- Carries the winding of a choke that feeds 2.5 kV DC to a wafer chuck and holds back 13.56 MHz.
- Winding: 70 turns of 0.63 mm enamelled wire, side by side in one layer, 23.5 mm inside diameter. The turns must not creep along the former.
- Two solder terminals with knurled shanks, 2.5 mm across and 6 mm long, anchor the wire's ends. The supply lead arrives low down from the right, the output lead leaves high up toward the back.
- The lower end is at 2.5 kV, the upper at up to 6.9 kV peak: 4.4 kV of RF on top of the 2.5 kV DC.
- It stands upright on an earthed base, 6 mm thick, over one countersunk M5 hole on its axis.
- An earthed wall stands 30.5 mm left of the axis; 150 mm of height is free.
- The winding carries up to 0.8 A of RF and warms; the air around it reaches 52 °C.
- Make 300 a year.

Everything here is round except two small holes, so the former is turned from 25 mm rod and then cross-drilled. PEI insulates with little loss at 13.56 MHz, and it withstands brief soldering at the terminals.

The wire lies in a recess 0.75 mm deep and 50 mm long. That gives each of the 70 turns 50/70 = 0.71 mm, enough for 0.63 mm wire with its enamel. The shoulders stop the layer from spreading.

The recess starts 30 mm above the base, so the base is no nearer to the winding than the wall, 18 mm away. The terminals' holes lie 5 mm outside its ends, at heights of 25 and 85 mm. They are a quarter turn apart, so each faces its own lead. The end with the higher voltage is at the top, farthest from the base.

A single M5 thread, 13 mm deep, holds the former from below. About 11 mm of solid plastic remains between that hole and the lower terminal's.

The model, in OpenSCAD:

```openscad
// Choke former.

$fn = 96;

TAP_D = 5;
TAP_DEPTH = 13;
CHOKE_D = 25;
CHOKE_H = 92;
CHOKE_FROM = 30;
CHOKE_TO = 80;
CHOKE_WRAP = 0.75;
TURRET_D = 2.5;
TURRET_IN = 6;
TURRET_OFF = 5;
EPS = 0.01;

// [angle around the former, height]
TURRETS = [[0, CHOKE_FROM - TURRET_OFF], [90, CHOKE_TO + TURRET_OFF]];


module rod(d, z0, z1) {
    translate([0, 0, z0])
        cylinder(d = d, h = z1 - z0);
}

module choke_turns() {
    difference() {
        rod(CHOKE_D + 2 * EPS, CHOKE_FROM, CHOKE_TO);
        rod(CHOKE_D - 2 * CHOKE_WRAP, CHOKE_FROM - EPS, CHOKE_TO + EPS);
    }
}

module turret_holes() {
    for (t = TURRETS)
        rotate([0, 0, t[0]])
            translate([CHOKE_D / 2 + EPS, 0, t[1]])
                rotate([0, -90, 0])
                    cylinder(d = TURRET_D, h = TURRET_IN + EPS);
}


difference() {
    rod(CHOKE_D, 0, CHOKE_H);
    choke_turns();
    rod(TAP_D, -EPS, TAP_DEPTH);
    turret_holes();
}
```
